- Clamps the lower end of a mast's top stop, under the head of an M10 countersunk screw.
- Datum: the screw's axis, on the stop's flat inner face.
- The stop is a 60 wide steel bar that ends 20 below the axis. Under its end sits a polyurethane buffer, 10 high. The carriage may push it upward with up to 7 kN if it overruns.
- When the carriage meets the stop's buffer, its arm is 33 below the axis. Its roller, which stands 2 in front of the face, is 30 below.
- There is 49 mm of free depth in front of the face, up to a chain.
- Indoor air, -10 to 45 °C.
- Two per truck, 200 trucks a year.

This is a thick round washer, so it is turned from bar in one clamping. Free-cutting brass C360 machines quickly and needs no coating indoors.

The disc is 40 mm across. That spreads the screw's clamp over two thirds of the 60 mm bar and stays 10 mm above the carriage's roller when that meets the buffer. Its rim hangs no lower than the stop's end, out of the roller's reach however far an overrun squeezes the 10 mm buffer. A 50 mm disc would hang 5 mm below that end: once the buffer gave by more than 5 mm, the roller would strike the rim and put part of the 7 kN there.

It is 15 mm thick. The countersink runs into the 11 mm hole at a depth of 5.7 mm, so 9.3 mm of full-thickness metal lies under the head and the disc stays flat.

The free face has a 3 mm bevel and the clamped face only a 0.5 mm one, which keeps the contact wide.

The part in FreeCAD (millimetres):

```python
"""Stop disc."""

import FreeCAD as App
import Part
from FreeCAD import Vector

DISC_D = 40  # hangs no lower than the stop's end, so the roller can't strike it
DISC_T = 15
DISC_BEVEL = 3
CLEAR = {2: 2.4, 3: 3.4, 4: 4.5, 5: 5.5, 6: 6.6, 8: 9, 10: 11, 12: 13.5}
EDGE = 0.5
SINK = 2.24


def drill(shape, places, d, depth):
    return shape.cut([Part.makeCylinder(d / 2, depth, p - Vector(0, 0, depth)) for p in places])


def countersink(shape, places, m, depth, sunk=0):
    """For ISO 10642 screws, whose heads lie so far under the face."""
    r = SINK * m / 2 + sunk
    shape = drill(shape, places, CLEAR[m], depth)
    return shape.cut([Part.makeCone(0, r, r, p - Vector(0, 0, r)) for p in places])


def turned(profile):
    """A round piece from its half section, (radius, z)."""
    points = [Vector(x, 0, z) for x, z in profile]
    face = Part.Face(Part.makePolygon(points + points[:1]))
    return face.revolve(Vector(0, 0, 0), Vector(0, 0, 1), 360)


r = DISC_D / 2
disc = turned([(0, 0), (r - EDGE, 0), (r, EDGE), (r, DISC_T - DISC_BEVEL), (r - DISC_BEVEL, DISC_T), (0, DISC_T)])
disc = countersink(disc, [Vector(0, 0, DISC_T)], 10, DISC_T)

result = disc.removeSplitter()
Part.show(result)
```
